A mower drives nose first up to this post and charges from it. Dimensions start at the centre of the plinth's top, forward meaning toward the mower.

The plinth has a hollow spigot, 20 mm high and about 65 × 152 mm, with fixing pads at 16 mm height, 28 mm either side of centre, front and back. Two leads come up through it.

The mower's nose stops 67 mm forward. Its charging opening there is about 100 mm wide between heights of 100 and 157 mm, and may arrive 4 mm off centre. Inside, sprung contacts wait 136 mm forward, 16 mm either side of centre, at 135 mm height. They meet two studs with a 14 mm head 3.5 mm thick and a 6 mm knurled shank 4.5 mm long. Each stud's lead plugs on from behind.

If the mower fails to stop, its three driven wheels have the torque for a push of 215 N at 141 mm height, which the post must stand, though the tyres of the 16 kg mower slip sooner. Outdoors all year, 1,500 a year.

The post must put two studs deep inside the mower's nose and stand a 215 N push. I mould column and arm as one hollow ASA piece, with 2.5 mm walls and 1.5 degrees of draft. Only the wall between column and arm differs: the core forms both its sides, so it grows from 2 mm at the foot to 4.5 mm at the top, where a sink line may show.

The column is 71 × 158 mm at its foot and 145 mm high, and fits over the spigot with 0.3 mm of play. The push tips it with 215 × 125 = 27 N m about the screws. Over the 71 mm depth that is about 190 N on each of the two front screws. The 4 mm holes for all four screws are drilled afterwards, since they cross the mould's draw.

The arm narrows to 66 mm at its tip, 132 mm forward, so a mower that arrives off centre still enters. Its lower edge sweeps up to 118 mm height and clears the opening's sill.

The arm is open below. Pads thicken its tip where the studs are pressed into 5.95 mm holes, and two 5.5 mm holes let their leads through from the column.

The part in build123d (millimetres):

```python
"""Dock post.

X runs forward, toward the mower, and Z up; the centre of the plinth's top lies at (-758.5, 0, 103).
"""

import math
from build123d import *

WALL = 3
THIN_WALL = 2.5
RIB = 2
DRAFT = 1
CORE_DRAFT = 0.6
CORNER_R = WALL / 2
THIN_CORNER_R = THIN_WALL / 2
ROOT_R = 0.8
SHUT_OFF_LEAN = 4  # of edges at which a mould's cavity shuts on its core
CLEAR = {2.9: 3.4, 3: 3.4, 3.5: 4, 4: 4.5, 4.2: 4.8, 5: 5.5, 6: 6.6}
CONTACT_Y, CONTACT_Z = 16, 238
STUD_D = 6
STUD_GRIP = 4.5
POST_X, POST_HALF_W, POST_R = (-794, -723), 79, 10
SEAM_Z = 103
POST_TOP_Z = 248
POST_DRAFT = 1.5
ARM_TIP_X, ARM_ROOT_HALF_W, ARM_TIP_HALF_W = -626, 53, 33
ARM_EDGE = [(-724, 186), (-706, 203), (-680, 214), (-620, 221)]  # its lower edge: x, z
POST_SCREW_Z = 119
POST_SCREW_Y = 28


def tan(degrees):
    return math.tan(math.radians(degrees))


def both_sides(half):
    """A whole outline from its half on the +y side."""
    return [*half, *((x, -y) for x, y in reversed(half))]


def oblong(front, back, half_width):
    return both_sides([(back, half_width), (front, half_width)])


def centred(length, width, at=(0, 0)):
    return [(x + at[0], y + at[1]) for x, y in oblong(-length / 2, length / 2, width / 2)]


def outline(points, radius=0, grow=0):
    """A polygon with round corners, grown or shrunk all round."""
    with BuildSketch(mode=Mode.PRIVATE) as sketch:
        Polygon(*points, align=None)
        if radius:
            fillet(sketch.vertices(), radius)
        if grow:
            offset(amount=grow, kind=Kind.INTERSECTION)
    face = sketch.face()
    return face if face.normal_at().Z > 0 else -face


def drafted(face, wide_z, narrow_z, draft=DRAFT):
    """The face, at wide_z, drawn up or down to narrow_z with draft."""
    rise = (0, 0, abs(narrow_z - wide_z))
    solid = Solid.extrude_taper(face, rise, draft) if draft else Solid.extrude(face, rise)
    return Pos(0, 0, wide_z) * (solid if narrow_z > wide_z else solid.mirror(Plane.XY))


def peg(d, start_z, end_z, at=(0, 0), draft=0):
    """A cylinder of diameter d at start_z; with draft it narrows toward end_z."""
    plane, length = Plane((*at, start_z), x_dir=(1, 0, 0), z_dir=(0, 0, end_z - start_z)), abs(end_z - start_z)
    return Solid.make_cone(d / 2, d / 2 - length * tan(draft), length, plane) if draft else Solid.make_cylinder(d / 2, length, plane)


def bore(d, start, way, length, draft=0):
    return Plane(start, z_dir=way).location * peg(d, 0, length, draft=draft)


def rib(start, end, root_z, tip_z, thickness=RIB):
    """A drafted rib between two points, as thick as given at its root."""
    run = Vector(end) - Vector(start)
    place = Pos((Vector(start) + Vector(end)) / 2) * Rot(0, 0, math.degrees(math.atan2(run.Y, run.X)))
    return place * drafted(outline(centred(run.length, thickness)), root_z, tip_z, CORE_DRAFT)


def across(face, half_width):
    """A side view (x, z) drawn through along y."""
    return Solid.extrude(Plane.XZ.offset(-half_width) * face, (0, -2 * half_width, 0))


def roots(part, z, up=1):
    """The edges at which ribs, bosses and walls rise from the flat faces at that height, or hang from them."""
    flats = [face for face in part.faces().filter_by(Plane.XY) if abs(face.center().Z - z) < 0.01 and face.normal_at().Z * up > 0]
    risen = {edge for face in part.faces() if (face.center().Z - z) * up > CORNER_R for edge in face.edges()}
    return [edge for face in flats for edge in face.edges() if edge in risen]


def post_plan(grow=0):
    return outline(oblong(*POST_X, POST_HALF_W), POST_R, grow)


def arm_body(inset=0):
    """The arm, drawn down to the seam with its draft."""
    plan = both_sides([(ARM_TIP_X, ARM_TIP_HALF_W), (POST_X[1] - 13, ARM_ROOT_HALF_W + 2)])
    return drafted(outline(plan, 4, (POST_TOP_Z - SEAM_Z) * tan(POST_DRAFT) - inset), SEAM_Z, POST_TOP_Z - inset, POST_DRAFT)


def under_arm():
    with BuildSketch(mode=Mode.PRIVATE) as side:
        with BuildLine():
            Spline(*ARM_EDGE)
            Polyline(ARM_EDGE[-1], (ARM_TIP_X + 15, ARM_EDGE[-1][1]), (ARM_TIP_X + 15, SEAM_Z - 1), (POST_X[1] - 25, SEAM_Z - 1), (POST_X[1] - 25, ARM_EDGE[0][1]), ARM_EDGE[0])
        make_face()
    return across(side.face(), POST_HALF_W)


def arm_shadow():
    """The room under the arm, with flanks that lean out toward the seam."""
    flanks = outline(oblong(POST_X[1] - 10, ARM_TIP_X + 12, ARM_ROOT_HALF_W + 8))
    return drafted(flanks, SEAM_Z, POST_TOP_Z, SHUT_OFF_LEAN) & under_arm()


def post_screws():
    """Two screws in the column's back face, two under the arm: where the head bears, and the way out."""
    rise = POST_SCREW_Z - SEAM_Z
    return [((x, side * POST_SCREW_Y, POST_SCREW_Z), way) for x, way in ((POST_X[0] + rise * tan(POST_DRAFT) - 0.1, (-1, 0, 0)), (POST_X[1] + 0.2, (1, 0, 0))) for side in (-1, 1)]


STUD_AXIS = Vector(1, 0, 0).rotate(Axis.Y, -POST_DRAFT)
STUD_SEATS = [Vector(ARM_TIP_X + (POST_TOP_Z - CONTACT_Z) * tan(POST_DRAFT), side * CONTACT_Y, CONTACT_Z) for side in (-1, 1)]


def stud_pad():
    """It thickens the arm's tip where a stud is pressed in"""
    return rib((ARM_TIP_X - STUD_GRIP + 0.5, 0), (ARM_TIP_X - 1, 0), POST_TOP_Z - 1, CONTACT_Z - STUD_D, 2 * STUD_D)


def dock_post_moulding():
    flare = (POST_TOP_Z - SEAM_Z) * tan(0.5)
    with BuildPart(mode=Mode.PRIVATE) as column:
        add(drafted(post_plan(), SEAM_Z, POST_TOP_Z, POST_DRAFT))
        fillet(column.faces().sort_by(Axis.Z)[-1].edges(), 2)
    with BuildPart(mode=Mode.PRIVATE) as arm:
        add(arm_body())
        fillet(arm.faces().sort_by(Axis.Z)[-1].edges(), 2)
        add(under_arm(), mode=Mode.SUBTRACT)
        split(bisect_by=Plane.YZ.offset(POST_X[1] - 5.5), keep=Keep.TOP)
    with BuildPart(mode=Mode.PRIVATE) as post:
        add([column.part, arm.part])
        add([drafted(post_plan(-THIN_WALL), SEAM_Z, POST_TOP_Z - THIN_WALL, POST_DRAFT), arm_body(THIN_WALL)], mode=Mode.SUBTRACT)
        # the wall under the arm is formed by the core on both sides, so it thickens upward
        wall = across(outline([(POST_X[1], SEAM_Z), (POST_X[1] + flare, POST_TOP_Z - 1), (POST_X[1] - RIB - flare, POST_TOP_Z - 1), (POST_X[1] - RIB, SEAM_Z)]), POST_HALF_W)
        add([wall & arm_body(), wall & arm_shadow()])
        fillet(roots(post, POST_TOP_Z - THIN_WALL, -1), THIN_CORNER_R)
        fillet([edge for edge in post.edges() if 0 < edge.center().X - POST_X[1] < flare and ARM_EDGE[0][1] + 20 < edge.center().Z < CONTACT_Z], ROOT_R)
        add([Pos(0, side * CONTACT_Y, 0) * stud_pad() for side in (-1, 1)])
    return post.part


with BuildPart() as post:
    add(dock_post_moulding())
    add([bore(CLEAR[3.5], Vector(at) + Vector(way), -Vector(way), 6) for at, way in post_screws()], mode=Mode.SUBTRACT)
    for seat in STUD_SEATS:  # for the studs, and for their leads
        add([bore(STUD_D - 0.05, seat + STUD_AXIS, -STUD_AXIS, STUD_GRIP + 3), bore(CLEAR[5], (POST_X[1] + 5, seat.Y, CONTACT_Z), (-1, 0, 0), 15)], mode=Mode.SUBTRACT)

result = post.part
```
